An infrared sensor watches the temperature of a sewer liner from a folding lamp arm. It needs a holder on the arm.

- Arm: stainless 304 tube, 20 mm outside.
- Sensor: M12 × 1 body, 20 mm long, with a 16 mm head at the front; 25 g. It is clamped by a thin nut, 18 mm across flats and 20.8 across corners.
- The sensor looks along the arm, parallel to the tube, with its axis 20 to 25 mm from the tube's.
- The nut must turn freely beside the tube.
- Heat, water and knocks in handling; the holder must not work loose.

Sixty holders a year.

The sensor brings its own thread and nut, so the holder can be a flat tab with a clearance hole, set square across the tube. It is laser cut from 2 mm stainless 304 and welded on, so the holder itself cannot come loose. The nut could, under knocks, and is set with high-temperature thread lock.

The top edge is cut to the tube's 10 mm radius. It sits astride the tube like a saddle, which locates it for the weld and gives the weld a long seam.

The hole is 12.3 mm and lies 22 mm from the tube's axis. The nut's corners then pass the tube with 22 − 10 − 10.4 = 1.6 mm to spare. A 2 mm weld bead could fill that gap, so the tab is welded on the side of the sensor's head only, where 22 − 10 − 8 = 4 mm is free. The tab is 18 mm wide, as wide as the nut's flats, with nearly 3 mm of metal beside the hole. Its free end is round, so it has no corner to catch a lead.

CAD program (OpenSCAD, mm):

```openscad
// Sensor tab.

$fn = 96;

ARM_D = 20;
EYE_DROP = 22;
EYE_D = 12.3;
TAB_WIDE = 18;
TAB_THICK = 2;
TAB_TOP = -6;

module sensor_tab_outline() {
    difference() {
        hull() {
            translate([0, -EYE_DROP])
                circle(d = TAB_WIDE);
            translate([-TAB_WIDE / 2, -EYE_DROP])
                square([TAB_WIDE, EYE_DROP + TAB_TOP]);
        }
        circle(d = ARM_D);
        translate([0, -EYE_DROP])
            circle(d = EYE_D);
    }
}

linear_extrude(height = TAB_THICK)
    sensor_tab_outline();
```
